The upper guard frame of a test portal stands on four posts and must lift off as one piece. Each of its legs needs a base.

Below is the post's top plate: 200 mm square, 10 mm thick, with 11 mm holes on a 168 mm square and a 20 mm vent in the middle. Screws can only come from underneath. Above is the leg, a 100 x 100 x 3 mm tube welded on. It leans 29 degrees from upright, pointing 51 degrees round from one edge of the plate.

Load per leg: about 45 kg, plus its share of a crane knock, 250 N sideways 1,750 mm up. Indoors, damp. Twelve a year.

Cut at 29 degrees, the tube's footprint grows to 114 x 100 mm. Turned by 51 degrees it spans about 150 mm each way, so a plate that matches the post's 200 mm square leaves a rim for the weld and the screws.

The knock gives 250 N x 1,750 mm = 438 N m. Over the 168 mm pattern that pulls two screws with about 1.3 kN each, which four M10 take easily.

Since the screws come from below, the plate itself carries the threads. At 12 mm thick it gives an M10 screw a full 10 mm of hold with its end still inside, and it stays stiffer than the thin tube above.

A 20 mm hole in the middle meets the post's vent, so leg and post breathe together. The plate is laser-cut from S235, which welds well to the tube, then tapped and painted after welding.

CAD program (CadQuery, mm):

```python
"""Leg foot."""

import cadquery as cq

VENT = 20  # vents the closed tubes of weldments
POST_CAP, CAP_SCREWS = (200, 200, 10), (168, 168)
LEG_FOOT_T = 12

size = (*POST_CAP[:2], LEG_FOOT_T)
radius = 6

w, h, t = size

result = (
    cq.Workplane("XY")
    .box(w, h, t)
    .edges("|Z")
    .fillet(radius)
    .faces(">Z")
    .workplane(origin=(0, 0, 0))
    .rarray(*CAP_SCREWS, 2, 2)
    .hole(10)
    .faces(">Z")
    .workplane(origin=(0, 0, 0))
    .hole(VENT)
)
```
